At 29,000 rpm this shaft carries the rotor and propeller of a racing quadcopter's motor, with 12 N of thrust pulling it upward. Above the motor's foot, two ball bearings with 4 mm bores and inner rings 5.6 mm across sit at 2.5 to 6.5 mm and 9.5 to 13.5 mm; the rotor's hub, with a 5 mm bore, is fixed for good between 14.3 and 18 mm; then come a removable propeller with a 5 mm bore, up to 25 mm, and a 6 mm high M5 nut. The rotor must lift out for service, so an M2.5 screw and washer hold the shaft from below and squeeze a 1 mm thick O-ring to 0.8 mm against the lower bearing. Needed: 12,000 a year, for outdoor use.

Each neighbour wants a different fit, so the shaft is stepped. The journal is 3.99 mm and slides through both bearings. The hub's seat is 5.03 mm, for a press fit. Above it the shaft is 4.98 mm, so propellers slide on by hand.

A shoulder 5.5 mm wide rests on the upper bearing and touches only its inner ring. On it a 6.5 mm collar stops the hub at its height. The lower end lies at 1.7 mm, so the washer squeezes the O-ring by exactly 0.2 mm.

I use 420 stainless steel, which resists rain and can be hardened. The ends are turned, then journal and seats are ground in one holding, so they run true to each other.

A 2 mm bore from the top saves weight. It ends at 15 mm, and the M2.5 hole from below ends at 9.2 mm, so the step above the upper bearing stays solid.

CAD program (CadQuery, mm):

```python
"""Motor shaft."""

import cadquery as cq

BELL_H = 18
BEARING_BORE = 4
BEARING_W = 4
BEARING_Z = (2.5, 9.5)
POST_H = BEARING_Z[1] + BEARING_W
SHAFT_D = 5
SHAFT_TOP = 31
SHOULDER_D = 5.5
SHOULDER_T = 0.3
COLLAR_D = 6.5
COLLAR_T = 0.5
SHAFT_PRESS = 0.03
LEAD_IN = 0.3
JOURNAL_D, PROP_SEAT_D = BEARING_BORE - 0.01, SHAFT_D - 0.02  # the bearings and the propeller slide on by hand
CORD_D, CORD_SQUEEZE = 1, 0.2  # an O-ring 4 x 1 under the lower bearing preloads both with about 15 N
SHAFT_END, SHAFT_BORE, SHAFT_BORE_L = BEARING_Z[0] - CORD_D + CORD_SQUEEZE, 2, 16
END_SCREW, END_THREAD_L, END_CORE, END_CORE_L = 2.5, 6, 2.05, 7.5
BELL_UNDER = POST_H + SHOULDER_T + COLLAR_T

# The section (radius, z) of the shaft
SHAFT_SEAT = (SHAFT_D + SHAFT_PRESS) / 2
SHAFT_UPPER = [(PROP_SEAT_D / 2 - 0.5, SHAFT_TOP), (PROP_SEAT_D / 2, SHAFT_TOP - 0.5), (PROP_SEAT_D / 2, BELL_H),
               (SHAFT_SEAT, BELL_H - LEAD_IN), (SHAFT_SEAT, BELL_UNDER), (COLLAR_D / 2, BELL_UNDER)]
SHAFT_LOWER = [(COLLAR_D / 2, POST_H + SHOULDER_T), (SHOULDER_D / 2, POST_H + SHOULDER_T), (SHOULDER_D / 2, POST_H),
               (JOURNAL_D / 2, POST_H), (JOURNAL_D / 2, SHAFT_END + LEAD_IN), (JOURNAL_D / 2 - LEAD_IN, SHAFT_END)]

shaft = (
    cq.Workplane("XZ")
    .polyline([(0, SHAFT_TOP), *SHAFT_UPPER, *SHAFT_LOWER, (0, SHAFT_END)])
    .close()
    .revolve(360, (0, 0), (0, 1))
)
bore = cq.Workplane("XY", origin=(0, 0, SHAFT_TOP)).circle(SHAFT_BORE / 2).extrude(-SHAFT_BORE_L)
end_thread = cq.Workplane("XY", origin=(0, 0, SHAFT_END)).circle(END_SCREW / 2).extrude(END_THREAD_L)
end_core = cq.Workplane("XY", origin=(0, 0, SHAFT_END)).circle(END_CORE / 2).extrude(END_CORE_L)

result = shaft.cut(bore).cut(end_thread).cut(end_core)
```
